Two push keys flank the dial of a heated laboratory water bath, each passing a finger's press to a small switch behind the fascia, so 4,000 are needed a year. Taking the end of the switch's 3.5 mm plunger as zero, the fascia's outer face is 0.45 mm below it, its inner face 3 mm below and the switch body 11.4 mm below; the opening lies between arcs of 26.7 and 37.3 mm radius about the dial, is 21.6 mm high with 2.8 mm corners, and has the plunger at its middle, on a 32 mm radius. The switch gives way at 2.6 N, travels 0.3 mm and returns by itself; the key must be easy to feel, survive wiping with detergent or 70% ethanol, and never drop out at the front, even if it works loose.

A press of 2.6 N is a light load, so the shape follows from fit and retention. At 4,000 a year I mould the key in ABS, with 1.2° of draft on its sides; its resistance to repeated ethanol wiping is to be tested.

The body is 10 mm wide and 21 mm long, curved with the opening, which leaves at least 0.3 mm all round. It stands 1.8 mm above the plunger's end, so it is still proud of the fascia when pressed.

The key is hollow, with 1.4 mm sides and a 1.8 mm top. Inside, a boss 3 mm deep grips the plunger with 0.06 mm of interference. The plunger's end bears on the top, so pressing doesn't rely on that grip.

The stretch is 0.06 / 3.44 = 1.7%, and the plastic may relax. A 1 mm flange round the foot therefore sits 0.3 mm behind the fascia. It is 12 mm wide against an opening of 10.6 mm, so a loosened key stays in.

The part in CadQuery (millimetres):

```python
"""Key. Pressed onto the switch's plunger, whose end is at z = 0; its flange keeps it behind the fascia."""

from math import radians, sqrt, tan
import cadquery as cq

HOOD_WALL = 3
KEY_R = 32
KEY_W = 10
KEY_L = 21
KEY_PROUD = 1.8
KEY_WALL, KEY_FOOT, KEY_FLANGE, KEY_GRIP = 1.4, -4.3, 1, 0.06
PLUNGER_D = 3.5


def turned(*profile):
    """A solid of revolution about z, from (radius, z) points."""
    return cq.Workplane("XZ").polyline(profile).close().revolve(360, (0, 0), (0, 1))


def drafted(outline, start, end, angle, grow=0):
    """The outline, grown by grow at z = start and narrowing by the draft angle to z = end."""
    less = abs(end - start) * tan(radians(angle))
    return (
        cq.Workplane("XY")
        .placeSketch(
            outline(grow).moved(cq.Location((0, 0, start))),
            outline(grow - less).moved(cq.Location((0, 0, end))),
        )
        .loft(ruled=True)
    )


def key_outline(grow):
    """The right key, curved round the dial."""
    outer = KEY_R + KEY_W / 2 + grow
    inner = KEY_R - KEY_W / 2 - grow
    y = KEY_L / 2 + grow
    x_outer = sqrt(outer**2 - y**2)
    x_inner = sqrt(inner**2 - y**2)
    return (
        cq.Sketch()
        .segment((x_inner, -y), (x_outer, -y))
        .arc((x_outer, -y), (outer, 0), (x_outer, y))
        .segment((x_outer, y), (x_inner, y))
        .arc((x_inner, y), (inner, 0), (x_inner, -y))
        .assemble()
        .vertices()
        .fillet(2.5 + grow)
    )


def key_outside():
    return (
        drafted(key_outline, KEY_FOOT, KEY_PROUD, 1.2)
        .union(drafted(key_outline, KEY_FOOT, KEY_FOOT + KEY_FLANGE, 1.2, KEY_FLANGE))
        .translate((-KEY_R, 0, 0))
        .faces(">Z")
        .edges()
        .fillet(0.8)
    )


bore = (PLUNGER_D - KEY_GRIP) / 2

key = (
    key_outside()
    .cut(drafted(key_outline, KEY_FOOT, 0, 1.2, -KEY_WALL).translate((-KEY_R, 0, 0)))
    .edges(cq.selectors.BoxSelector((-KEY_L, -KEY_L, -0.1), (KEY_L, KEY_L, 0.1)))
    .fillet(0.5)
    .union(turned((bore, -HOOD_WALL), (bore + 0.95, -HOOD_WALL), (bore + 1, 0), (bore, 0)))
)

result = key
```
